A bought swivel caster has to hang under the narrow nose of an aluminium suspension arm, and its four-hole plate is much wider than the nose. Design the adapter.

Datum is the caster's swivel axis and its mounting face; x is forward, y toward the robot's outside, z up.
- Caster plate: 78 x 102 mm, 5 mm thick, with holes for M6 on 60 (x) by 84 (y). Its screws are 12 mm long and enter from below.
- Nose: underside at z 8, 35 mm wide, from y 12 to y 47. Two M8 threads at x -20 and +20, y 29.5, 14 mm deep.

The caster plate must lie flat on your part. The caster pushes up with as much as 1.6 kN. Its axis is beside the nose and not under it, and its wheels trail 25 mm from that axis in any direction. Dry floors, some dust. 400 a year are needed.

The gap between caster and nose is 8 mm, so a single plate of that thickness fills it. S235 gives strong threads for the caster and is cheap to cut by laser; zinc protects it.

The caster's axis lies 12 mm outside the nose's edge, and its wheels can stand 25 mm further out. At 1.6 kN that bends the plate with 59 N m. Across 84 x 8 mm the stress is 66 MPa. The same moment pulls on the two M8 screws, 17.5 mm inside the edge, with about 1.7 kN each.

The outline is 84 x 102 mm with 9 mm corners, so it backs the whole caster plate. Four M6 threads go right through. The caster's screws reach 7 mm into them, and so end just below the nose's face.

The M8 screws go in from the caster's side, before the caster is fitted. Their holes are countersunk there, so the heads lie flush and the caster plate sits flat over them.

CAD program (CadQuery, mm):

```python
"""Caster pad. Screwed under a rocker's nose; z = 0 is the caster's face."""

import cadquery as cq

CASTER_Y = 192
CASTER_HOLES = (60, 84)
CASTER_PAD, CASTER_PAD_T, PAD_SCREW_X = (84, 102, 9), 8, 20
DRIVE_Y = 204
CARRIER_T = 35
ROCKER_Y = DRIVE_Y + CARRIER_T / 2
CLEAR = {3: 3.4, 4: 4.5, 5: 5.5, 6: 6.6, 8: 9}
SUNK_HEAD = 2.24

PAD_SCREWS = [(i * PAD_SCREW_X, ROCKER_Y - CASTER_Y) for i in (-1, 1)]

width, length, corner_radius = CASTER_PAD

pad = (
    cq.Workplane("XY")
    .rect(width, length)
    .extrude(CASTER_PAD_T)
    .edges("|Z")
    .fillet(corner_radius)
    .faces(">Z")
    .workplane(origin=(0, 0, 0))
    .rarray(*CASTER_HOLES, 2, 2)
    .hole(6)
    .faces("<Z")
    .workplane(origin=(0, 0, 0))
    .pushPoints([(x, -y) for x, y in PAD_SCREWS])
    .cskHole(CLEAR[8], SUNK_HEAD * 8, 90)
)

result = pad
```
